This earthed panel closes one side of a resist pump, and the front corner round its drain port, in solvent vapour; 800 a year. With x from the case's front and z from its underside, its plane, 250 mm long and 200 high up to x 123, then 118, meets M3 threads 2.3 mm further in at x/z 28.5/5.5, 239.5/5.5, 230.5/112.5, 108.5/194.5 and 37.5/174.5; inward from that plane, a post with its face at x 1 has an M3 thread 5.5 mm in at z 95, an 11 mm drain fitting reaches forward to x -20 from 21 mm in at z 118.5, and a 15 mm outlet collar lies 44.3 mm in at z 162.5. Screw heads may not project toward the next pump; the panel must come off past the drain fitting, let out air bled behind x 160, and show the drain sensor at x 22, z 113.

Screw heads must not stand out, yet the threads lie 2.3 mm inside the panel's plane. Five pressed dimples of that depth solve both: they reach the threads, and a 1.9 mm head on a 0.4 mm earthing washer ends flush. The panel is 1 mm aluminium 5052, laser-cut; one press stroke then forms dimples and front flange, and it is anodised.

The flange turns in by 34.5 mm between z 91 and 170, and one screw holds it to the post. Its drain slot is 16 mm wide, which leaves (16 - 11)/2 = 2.5 mm on each side of the fitting. The panel can therefore move out by 2.4 mm, until its dimples are clear of the frame, and then slide forward off the fitting. A scallop of 15 mm radius leaves 7.5 mm round the outlet's collar.

Of sixteen vents of 38 x 3 mm, four lie ahead of x 160. The other twelve give about 12 x 112 = 1,340 mm² for the bled air; four of these stand only 0.5 mm from the air valves' feet, but the eight behind them alone give 900 mm². A 31 x 6 mm slot shows the drain sensor.

The part in build123d (millimetres):

```python
"""Near cover, drawn as formed but lying down: x runs from the case's front, y up from its underside (the brief's z), and z outward from the panel's inner face."""

from build123d import *

CLEAR_M3 = 3.4
LENGTH, HEIGHT, WIDTH = 250, 200, 58
STEP_X, DECK_Z = 123, 118
SHELF_Z = 180
SHEET, COVER = 1.5, 1
SIDE = WIDTH / 2
CORNER_R = 3
SCREW_Y = 23.5
BASE_LUGS = [(28.5, 0, 1), (239.5, 0, 1), (230.5, DECK_Z, -1)]
HOOD_LUGS = [(108.5, HEIGHT, -1), (37.5, SHELF_Z, -1)]
LUG_HOLE = 5.5
COVER_SCREWS = [(x, z + way * LUG_HOLE) for x, z, way in BASE_LUGS + HOOD_LUGS]
DIMPLE_FLAT, DIMPLE_DEPTH, DIMPLE_BLEND = 9.4, 2.3, 1.5
DIMPLE_R = DIMPLE_FLAT / 2 + DIMPLE_DEPTH
DIMPLE = [(CLEAR_M3 / 2, -DIMPLE_DEPTH), (DIMPLE_FLAT / 2, -DIMPLE_DEPTH), (DIMPLE_R, 0), (DIMPLE_R + 1, 0)]  # its inner face
VENT_X, VENT_Z, VENT_PITCH, VENT_COUNT, VENT_LENGTH, VENT_W = (158.5, 203.5), (29, 88.5), 7.5, 4, 38, 3
SIGHT_X, SIGHT_Z, SIGHT_LENGTH, SIGHT_W = 22.5, 113.5, 31, 6
FLANGE_Z, FLANGE_Y, FLANGE_SCALLOP = (91, 170), 5.5, 15
FLANGE_RELIEF = 0.5
DRAIN_SLOT_Z, DRAIN_SLOT_LENGTH, DRAIN_SLOT_W = 122.5, 25, 16
DRAIN = (-8, 118.5)
OUTLET = (15.3, 162.5)
FLANGE_SCREW_Z = 95
UP = (0, 0, 1)
REAR = (1, 0, 0)
FAR = (0, 1, 0)
ON_BASE = (Align.CENTER, Align.CENTER, Align.MIN)


def place(at, way, across=None):
    """The place of a piece whose z points along way, and its x along across."""
    return Location(Plane(origin=at, x_dir=across or (UP if abs(way[0]) > 0.5 else REAR), z_dir=way))


def folded_section(plane, corners, thickness=SHEET):
    """The sketch of a bent sheet along its middle line, with an inner radius of one thickness."""
    with BuildSketch(plane) as sketch:
        with BuildLine():
            FilletPolyline(*corners, radius=1.5 * thickness)
        trace(line_width=thickness)
    return sketch.sketch


def block(xs, ys, zs, mode=Mode.ADD):
    """A box between two values on each axis."""
    with Locations((sum(xs) / 2, sum(ys) / 2, sum(zs) / 2)):
        Box(*(abs(b - a) for a, b in (xs, ys, zs)), mode=mode)


def drill(points, way, d, depth):
    with Locations(*(place(at, way) for at in points)):
        Cylinder(d / 2, depth, align=ON_BASE, mode=Mode.SUBTRACT)


def cover_outline():
    with BuildSketch() as sketch:
        Polygon((0, 0), (LENGTH, 0), (LENGTH, DECK_Z), (STEP_X, DECK_Z), (STEP_X, HEIGHT), (0, HEIGHT), align=None)
        fillet(sketch.vertices(), CORNER_R)
    return sketch.sketch


def vented_plate():
    """A side with its inner face on z = 0."""
    with BuildPart() as part:
        extrude(cover_outline(), COVER)
        with BuildSketch():
            with Locations(*((x, z) for x in VENT_X for z in VENT_Z)):
                with GridLocations(VENT_PITCH, 0, VENT_COUNT, 1):
                    SlotOverall(VENT_LENGTH, VENT_W, rotation=90)
        extrude(amount=COVER, mode=Mode.SUBTRACT)
    return part.part


def flanged_plate():
    """The side with the sight slot, and a flange that turns in round the drain port."""
    plate, (low, high), reach = vented_plate(), FLANGE_Z, SIDE + FLANGE_Y
    with BuildPart() as part:
        add(plate)
        with BuildSketch():
            with Locations((SIGHT_X, SIGHT_Z)):
                SlotOverall(SIGHT_LENGTH, SIGHT_W)
        extrude(amount=COVER, mode=Mode.SUBTRACT)
        block((0, 2.5 * COVER), (low - FLANGE_RELIEF, high + FLANGE_RELIEF), (0, COVER), Mode.SUBTRACT)
        extrude(folded_section(Plane.XZ.offset(-low), [(2.5 * COVER, COVER / 2), (COVER / 2, COVER / 2), (COVER / 2, -reach)], COVER),
                high - low, dir=FAR)
        with BuildSketch(Plane.YZ):
            with Locations(DRAIN_SLOT):
                SlotOverall(DRAIN_SLOT_LENGTH, DRAIN_SLOT_W)
            with Locations(FLANGE_SCREW):
                Circle(CLEAR_M3 / 2)
            with Locations((high, -SIDE - OUTLET[0])):
                SlotCenterToCenter(2 * (high - OUTLET[1]), 2 * FLANGE_SCALLOP)
        extrude(amount=COVER, mode=Mode.SUBTRACT)
        corners = part.edges().filter_by(Axis.X).filter_by_position(Axis.Z, -reach - 1, -SIDE).sort_by(Axis.Y)
        fillet([corners[0], corners[-1]], CORNER_R)
    return part.part


DRAIN_SLOT, FLANGE_SCREW = (DRAIN_SLOT_Z, -SIDE - DRAIN[0]), (FLANGE_SCREW_Z, SCREW_Y - SIDE)
plate = flanged_plate()

with BuildPart() as dimple:
    with BuildSketch(Plane.XZ) as section:
        Polygon(*DIMPLE, *((r, z + COVER) for r, z in reversed(DIMPLE)), align=None)
        fillet(section.vertices().filter_by_position(Axis.X, DIMPLE[1][0] - 0.1, DIMPLE[2][0] + 0.1), DIMPLE_BLEND)
    revolve(axis=Axis.Z)
with BuildPart() as dimples:
    with Locations(*COVER_SCREWS):
        add(dimple.part)
    extrude(cover_outline(), 2 * DIMPLE_DEPTH, both=True, mode=Mode.INTERSECT)
with BuildPart() as part:
    add(plate)
    drill([(x, z, 0) for x, z in COVER_SCREWS], UP, 2 * DIMPLE[-1][0], COVER)
    add(dimples.part)

result = part.part
```
